- Purpose: lock two stacked batteries of 5.75 kg each in a robot, so that neither slides forward or back. A technician removes it by hand tool to change them.
- Heights are from the lower battery's underside. The batteries meet at 76 mm, and their rear faces are flush.
- The upper battery has two M5 threads in its rear face, 9 mm deep, at 105 mm height and 18 mm either side of the middle.
- A fixed steel stop, 50 mm wide, stands 3.34 mm behind the lower battery and ends at 64 mm height. A stop at the front holds only the lower battery.
- Power sockets leave 94 mm free across the middle.
- Shock: 5 g forward when the robot hits a wall, so 290 N from the upper battery.
- 150 a year.

One flat plate can lock both batteries if it is screwed to the upper one and hangs down between the lower one and the stop. The gap there is 3.34 mm, so 3.04 mm sheet drops in with 0.3 mm of play. It reaches 25 mm below the stop's top edge.

In a wall hit the upper battery pulls forward at the screws, while the plate bears on the lower battery about 33 mm further down. That is 290 N × 33 mm = 9.6 N m. Across the 49 mm left between the holes it gives 127 MPa, below the yield of 5052-H32 at about 190.

The plate is 60 mm wide, which clears the sockets by 17 mm a side, and 76 mm high. Its holes are 5.5 mm, 10 mm under the top edge. The 6 mm corners are kind to hands and cables. It is laser-cut and tumbled, with no bend.

The part in build123d (millimetres):

```python
"""Battery latch, drawn lying flat: y runs up from its lower edge, z through the sheet.

LATCH_Z (the lower edge) and the 236 in LATCH_SCREW are heights above the ground; the lower battery's underside is at 130.76.
"""

from functools import cache
from build123d import *

SHELF_SHEET = 3.04
LATCH_W = 60
LATCH_Z = 170
LATCH_H = 76
LATCH_SCREW = (18, 236)
HIGH = (Align.CENTER, Align.CENTER, Align.MAX)
CLEAR = {3: 3.4, 4: 4.5, 5: 5.5, 6: 6.6, 10: 11}


def bore(d, depth, above=0):
    """A plain hole, down from each active place."""
    with Locations((0, 0, above)):
        Cylinder(d / 2, depth + above, align=HIGH, mode=Mode.SUBTRACT)


def holes_at(points, d, top):
    """Holes right through a plate that stands on z = 0."""
    with Locations(*[(x, y, top) for x, y in points]):
        bore(d, top)


LATCH_HOLES = [(side * LATCH_SCREW[0], LATCH_SCREW[1] - LATCH_Z) for side in (-1, 1)]


@cache
def make_battery_latch():
    """Screwed to the upper battery, it hangs between the lower one and the rear stop, and so locks both."""
    with BuildPart() as latch:
        with BuildSketch() as outline:
            Rectangle(LATCH_W, LATCH_H, align=(Align.CENTER, Align.MIN))
            fillet(outline.vertices(), 6)
        extrude(amount=SHELF_SHEET)
        holes_at(LATCH_HOLES, CLEAR[5], SHELF_SHEET)
    return latch.part


result = make_battery_latch()
```
